A servo in the middle of a drone's fuselage moves a control surface at the tail, and this is the long member between them. The two ball joints are 728 mm apart. Each has a socket 19 mm long with an M3 thread, and takes a 25 mm stud of which 17 mm is left for our part. In flight it pushes or pulls 5 N; a stalled servo could give 71 N. The lever at the surface is 14 mm. Over 25 K the structure between the joints grows by an estimated 0.3 to 0.5 mm, and the surface's trim should then shift by less than about half a degree. A second such member runs 19 mm away in the same boom, whose narrowest ring leaves about 43 mm of width. Eighty a year.

Half a degree at a 14 mm lever is 0.12 mm, so the rod must grow with the structure. Aluminium grows 728 × 23e-6 × 25 = 0.42 mm, in the middle of the range. A carbon tube hardly grows, and would shift the trim by up to 2°.

Drawn 6063 tube, 5 mm outside and 3.2 mm inside, is sawn to 689 mm. That leaves about 0.4 mm to each socket. The bore takes an M3 stud with 0.1 mm of glue all round, so the ends need no threads or machining.

As a strut it buckles at π² × 69,000 × 25.5 / 728² = 33 N, over six times the flight load. A stalled servo would bow it if the surface jammed. I accept that, since a stiffer tube adds weight behind the wing.

CAD program (CadQuery, mm):

```python
"""Pushrod."""

import cadquery as cq

PUSHROD = (5, 3.2)  # aluminium grows with heat as the taped boom and the tail seat do together, so that the trim holds
ROD_LENGTH = 689


def tube(outside, bore, length):
    return cq.Workplane("XY").circle(outside / 2).circle(bore / 2).extrude(length)


result = tube(*PUSHROD, ROD_LENGTH)
```
